Inside a small aircraft's side wall, one part must hold a tilt shaft's inner bearing and the servo that turns the shaft through gears; 6,000 a year. Depths are from the centre plane, and positions are from the shaft's axis as (toward the servo, aft): the bearing is 9 mm across and lies from 16.8 to 20.8, the wall offers a round bore of 12.2 mm from about 18 outward, with a 6 mm slot underneath that lets the rotor motor's lead out past the bearing's housing, and two screw bosses of 4.2 mm at (1, 10.7) and (-3, -10.3) that end at 16.8, and the servo's lugs end at 6.3 with holes at (12.6, -8.5) and (12.6, 19.5). The gears, 14 mm across, turn between 12.5 and 16.5, and a knock on the rotor loads the bearing with 170 N sideways.

The bearing load should reach the wall without passing through two small tapping screws. So the bearing's housing is itself a round pilot, 12.05 mm across, that enters the wall's bore. Its end is chamfered to lead it in. The screws only hold it there.

The part is moulded in nylon, which is tough and lets six small ribs in the seat crush round the bearing's outer ring, so the seat needs no close tolerance. Behind the ring a 7.4 mm opening leaves a shoulder.

A plate 1.5 mm thick joins the housing to two cups that sit 1.5 mm down over the wall's bosses and stop the plate from turning. Two posts, 10.5 mm tall, reach in to the servo's lugs and are cored for tapping screws. Posts that slim would sway under the gear's push, so a 1.3 mm rib runs from each to its cup. The servo's gear would run 0.6 mm into the front post, so the post is notched to clear the teeth by 0.3 mm, and the plate is cut away behind the notch to let the mould's core in.

The part in FreeCAD (millimetres):

```python
"""Servo carrier. The origin is on the shaft's axis in the centre plane; x runs away from the servo (the brief's first figures change sign), y aft, z outward."""

import math
import FreeCAD as App
import Part
from FreeCAD import Vector

WALL = 1.2
DRAFT = 0.7
LEAD_IN = 0.4
PILOT, CLEAR, BOSS = 1.6, 2.2, 4.2  # for ST2 tapping screws
MODULE = 0.7
TEETH = 18
GEAR_FROM = 12.5
GEAR_TO = 16.5
CENTRES = MODULE * TEETH
BEARING_W = 4
SHOULDER_D = 7.4
SEAT_D, RIBS_D, RIB_D = 9.06, 8.8, 0.8  # crush ribs grip each outer ring
INNER_BEARING = GEAR_TO + 0.3
CARRIER_T, CARRIER_PILOT, CUP_FLOOR = 1.5, 12, 1
CARRIER_SCREWS, CARRIER_CUP = [(-1, 10.7), (3, -10.3)], 6.8  # the cups sit on the shell's bosses
SERVO_LUG = 4.3
LUG_T = 2
SERVO_HOLES = (-8.5, 19.5)


def cone(start, end, d, draft=DRAFT):
    """A round body of diameter d at start, which widens toward end."""
    start = Vector(start)
    run = Vector(end) - start
    if not draft:
        return Part.makeCylinder(d / 2, run.Length, start, run)
    wider = run.Length * math.tan(math.radians(draft))
    return Part.makeCone(d / 2, d / 2 + wider, run.Length, start, run)


def post(x, y, z0, z1, d, draft=DRAFT):
    return cone((x, y, z0), (x, y, z1), d, draft)


def pilot(floor, mouth, d=PILOT):
    """A cored hole for a tapping screw."""
    return cone(floor, mouth, d - 0.06, 0.6)


def lead_in(mouth, inward, d, size=LEAD_IN):
    """The chamfer at the mouth of a bore."""
    return cone(Vector(mouth) + Vector(inward) * size, mouth, d, 45)


def bearing_seat(mouth, floor, ribs=(6, 15, 360)):
    """A ribbed bore along z, with its lead-in. ribs: their number, the first one's angle, and the angle that they share."""
    count, first, shared = ribs
    axis = Vector(0, 0, 1)
    rib = post((RIBS_D + RIB_D) / 2, 0, floor, mouth, RIB_D, 0)
    bore = post(0, 0, floor, mouth, SEAT_D, 0.6)
    bore = bore.cut([rib.rotated(Vector(), axis, i * shared / count) for i in range(count)])
    bore = bore.fuse(lead_in((0, 0, mouth), (0, 0, math.copysign(1, floor - mouth)), RIBS_D - 0.1, 0.6))
    return bore.rotated(Vector(), axis, first)


def block(x0, x1, y0, y1, z0, z1, draft=DRAFT):
    """A box that widens from z0 toward z1."""
    more = abs(z1 - z0) * math.tan(math.radians(draft))
    wires = []
    for z, m in ((z0, 0), (z1, more)):
        wires.append(Part.makePolygon([
            Vector(x0 - m, y0 - m, z),
            Vector(x1 + m, y0 - m, z),
            Vector(x1 + m, y1 + m, z),
            Vector(x0 - m, y1 + m, z),
            Vector(x0 - m, y0 - m, z),
        ]))
    return Part.makeLoft(wires, True, True)


def arm(a, b, width):
    """A round-ended strip of the carrier's plate, from a to b."""
    a, b = Vector(*a, INNER_BEARING), Vector(*b, INNER_BEARING)
    along = (b - a).normalize() * (width / 2)
    across = Vector(-along.y, along.x, 0)
    outline = Part.Wire([
        Part.LineSegment(a - across, b - across).toShape(),
        Part.Arc(b - across, b + along, b + across).toShape(),
        Part.LineSegment(b + across, a + across).toShape(),
        Part.Arc(a + across, a - along, a - across).toShape(),
    ])
    return Part.Face(outline).extrude(Vector(0, 0, CARRIER_T))


def servo_gear_room():
    room = post(-CENTRES, 0, GEAR_FROM - 0.3, INNER_BEARING + CARRIER_T, CENTRES + 2 * MODULE + 0.6)
    return room.common(Part.makeBox(12, 10, 20, Vector(-20, -10, 0)))


lugs = [(-CENTRES, along) for along in SERVO_HOLES]
top = INNER_BEARING + CARRIER_T

plate = post(0, 0, INNER_BEARING, top, CARRIER_PILOT + 3, 0)
bodies = [
    arm(a, b, 4.8)
    for a, b in (
        (CARRIER_SCREWS[1], lugs[0]),
        ((0, -3), (-5, -9)),
        (CARRIER_SCREWS[0], lugs[1]),
        *(((0, 0), at) for at in CARRIER_SCREWS),
    )
]
holes = []
for at in CARRIER_SCREWS:
    bodies.append(post(*at, INNER_BEARING - CUP_FLOOR, top, CARRIER_CUP, 0))
    holes.append(post(*at, 0, INNER_BEARING, CLEAR, 0))
    holes.append(post(*at, INNER_BEARING, 20, BOSS + 0.15, 3))

floor = INNER_BEARING + BEARING_W  # the pilot's chamfer leads it into the shell, and leaves room for the motor's lead
bodies.append(post(0, 0, floor, top, CARRIER_PILOT + 0.05))
bodies.append(post(0, 0, floor, floor + WALL, CARRIER_PILOT + 0.05, -45))
bodies += [post(*at, SERVO_LUG + LUG_T, INNER_BEARING, BOSS - 0.2) for at in lugs]
for start, cup in zip(lugs, CARRIER_SCREWS[::-1]):  # a rib from each post to its cup
    run = Vector(*cup, 0) - Vector(*start, 0)
    rib = block(0, run.Length - 2.7, -0.65, 0.65, GEAR_FROM, INNER_BEARING, DRAFT)
    place = App.Placement(Vector(*start, 0), App.Rotation(Vector(1, 0, 0), run))
    bodies.append(rib.transformed(place.toMatrix()))

holes += [bearing_seat(INNER_BEARING, floor), post(0, 0, 0, 30, SHOULDER_D, 0)]
holes += [pilot((*at, SERVO_LUG + LUG_T + 4.8), (*at, SERVO_LUG)) for at in lugs]
holes.append(servo_gear_room())

carrier = plate.multiFuse(bodies).removeSplitter()
for hole in holes:
    carrier = carrier.cut(hole)

result = carrier.removeSplitter()
Part.show(result)
```
